A drag chain runs in front of a gantry robot's bridge, while the carriage it serves is behind. This bracket reaches over the bridge and carries the chain's moving end.

Datum: the carriage plate's shoulder, at the plate's middle (x) and back face (y). Forward is negative y, z is up.
- The shoulder is flat from x = -82 to -64.5 and y = -12 to 0, with M4 threads at x = -70 and -78, y = -6.
- Beside it an ear rises 34 mm, from x = -61 to -39, with a 3.5 mm fillet at its foot.
- The bridge and its uprights lie below, from y = -104 to -12. Their highest point, at one end of the stroke, is at z = -2.8.
- The chain stands on a spacer block whose underside is at z = 24. The block has M4 threads at x = -72, y = -119.5 and -134.5, and covers y = -146 to -108.
- Chain and leads load it with up to 10 N in any direction.

Annual need: 60.

The bracket is a cantilever 121 mm long that starts on a shoulder only 17.5 mm wide. I cut it from 4 mm S355, which is three times as stiff as aluminium of the same thickness. With 10 N at the block it sags about 0.1 mm: 10 × 121³ / (3 × 206,000 × 256).

Two opposite bends form a step. The lower part lies on the shoulder and passes 2.8 mm above the bridge's highest point. The upper part rises 20 mm, so its top face meets the block at 24 mm.

The strip is 48 mm wide, but beside the ear a notch narrows it to 23.5 mm and clears the ear's fillet. Across the two screw holes there, the stress is about 31 MPa. All four holes are 4.5 mm for M4 screws; the block's screws come from below. Corners are rounded, and zinc plating protects the cut edges.

CAD program (build123d, mm):

```python
"""Chain bracket. Carries the chain's moving end in front of the bridge."""

import math
from types import SimpleNamespace
from build123d import *

CLEARANCE = {3: 3.4, 4: 4.5, 5: 5.5, 6: 6.6}
HEIGHT = 68
MGW12H = SimpleNamespace(name="MGW12H", length=60.4, steel=45.6, holes=28, grams=103)
MGW12C = SimpleNamespace(name="MGW12C", length=46.1, steel=31.3, holes=15, grams=71)
TOP = HEIGHT + 12
SERVO_400 = SimpleNamespace(side=60, pilot=50, circle=70, screw=5, flange=7, case=63, brake=0, cap=22, shaft=14, shaft_length=30, outlet=48, leads=2, crown=(2.5, 3))
SERVO_750 = SimpleNamespace(side=80, pilot=70, circle=90, screw=6, flange=10, case=76, brake=32, cap=22, shaft=19, shaft_length=35, outlet=60, leads=3, crown=(13, 10))
NARROW = SimpleNamespace(half=30, seat=47.5, body=49, nut=40, mounts=(30, 43), clamp=16.5, housing=62, flange=8, coupling=(34, 34), servo=SERVO_400, runner=MGW12H, prefix="")
WIDE = SimpleNamespace(half=38, seat=33.5, body=35, nut=32, mounts=(27,), clamp=21, housing=70, flange=10, coupling=(40, 40), servo=SERVO_750, runner=MGW12C, prefix="Z ")
X = SimpleNamespace(name="X", size=NARROW, length=586, stroke=400, lead=5, first=93, at=222)
Y = SimpleNamespace(name="Y", size=NARROW, length=706, stroke=550, lead=5, first=78, at=294)
Z = SimpleNamespace(name="Z", size=WIDE, length=428, stroke=300, lead=10, first=64, at=189)
FOOT_X = (-153, 260)
PLATE = 12
COLUMN_Y = 257
LEFT = SimpleNamespace(name="Left", x=-337, width=118, ribs=35, head=29, cabled=False)
RIGHT = SimpleNamespace(name="Right", x=245, width=90, ribs=27, head=18, cabled=True)
EAR_OUT = 61
SHOULDER_SCREWS = (70, 78)
LINK_WIDTH = 38
CHAIN_Y = 222
CHAIN_MOVING_X = -102
CHAIN_END_SCREW = 26
CHAIN_END_HOLES = 15
BRACKET_SHEET, BRACKET_X, BRACKET_STEP, BRACKET_STEP_Y, BRACKET_END = 4, (-88, -40), 20, 262, 2
BRIDGE_X = RIGHT.x + RIGHT.width / 2  # the right upright's outer face
Z_X = BRIDGE_X - Y.at
ADAPTER_Y = COLUMN_Y + TOP + PLATE  # the carriage plate's back face
RISER_X = CHAIN_MOVING_X + CHAIN_END_SCREW
X.supports, Y.supports, Z.supports = [x + X.at for x in FOOT_X], [BRIDGE_X - c.x for c in (LEFT, RIGHT)], []
PZ = (0, 0, 1)
BOTH = (-1, 1)
STANDING = (Align.CENTER, Align.CENTER, Align.MIN)


def trace(corners):
    """The lines and arcs (start, end, radius) round corners (u, v) or (u, v, radius); a positive radius turns left."""
    turns = []
    for before, (u, v, *r), after in zip([corners[-1], *corners], corners, [*corners[1:], corners[0]]):
        a, b = math.atan2(v - before[1], u - before[0]), math.atan2(after[1] - v, after[0] - u)
        turn = (b - a + math.pi) % math.tau - math.pi
        radius = r[0] if r else 0
        back = radius * math.tan(abs(turn) / 2)
        turns.append(((u - back * math.cos(a), v - back * math.sin(a)), (u + back * math.cos(b), v + back * math.sin(b)), math.copysign(radius, turn)))
    path = []
    for turn, following in zip(turns, [*turns[1:], turns[0]]):
        path += [turn, (turn[1], following[0], 0)]
    return [step for step in path if math.dist(step[0], step[1]) > 1e-6]


def outline(corners):
    with BuildLine(mode=Mode.PRIVATE) as rim:
        for start, end, radius in trace(corners):
            RadiusArc(start, end, -radius) if radius else Line(start, end)
    return Face(Wire(rim.edges()))


def holes(mouths, into, d, depth, lead_in=0):
    with Locations(*[Plane(mouth, z_dir=into) for mouth in mouths]):
        Cylinder(d / 2, depth, align=STANDING, mode=Mode.SUBTRACT)
        if lead_in:
            Cone(d / 2 + lead_in, d / 2, lead_in, align=STANDING, mode=Mode.SUBTRACT)


def bracket_outline(front):
    """In the bracket's frame: the origin lies on the carriage plate's shoulder, at its back face. The notch clears the ear."""
    (left, right), notch, near = BRACKET_X, -EAR_OUT - 3.5, -PLATE - 2
    return [(left, front, 2), (right, front, 2), (right, near, 2), (notch, near, 1.5), (notch, BRACKET_END, 2), (left, BRACKET_END, 2)]


def bracket_shoulder_holes(z):
    return [(-x, -PLATE / 2, z) for x in SHOULDER_SCREWS]


def bracket_riser_holes(z):
    return [(RISER_X - Z_X, CHAIN_Y - ADAPTER_Y + side * CHAIN_END_HOLES / 2, z) for side in BOTH]


t, step, web = BRACKET_SHEET, BRACKET_STEP, BRACKET_STEP_Y - ADAPTER_Y
front, back = CHAIN_Y - LINK_WIDTH / 2 - ADAPTER_Y, BRACKET_END
with BuildPart() as bracket:
    with BuildSketch(Plane.YZ):
        add(outline([(front, step), (web, step, t), (web, 0, 2 * t), (back, 0), (back, t), (web + t, t, t), (web + t, step + t, 2 * t), (front, step + t)]))
    extrude(amount=BRACKET_X[0])
    with BuildSketch():
        add(outline(bracket_outline(front)))
    extrude(amount=step + t, mode=Mode.INTERSECT)
    holes([*bracket_shoulder_holes(0), *bracket_riser_holes(step)], PZ, CLEARANCE[4], t)

result = bracket.part
```
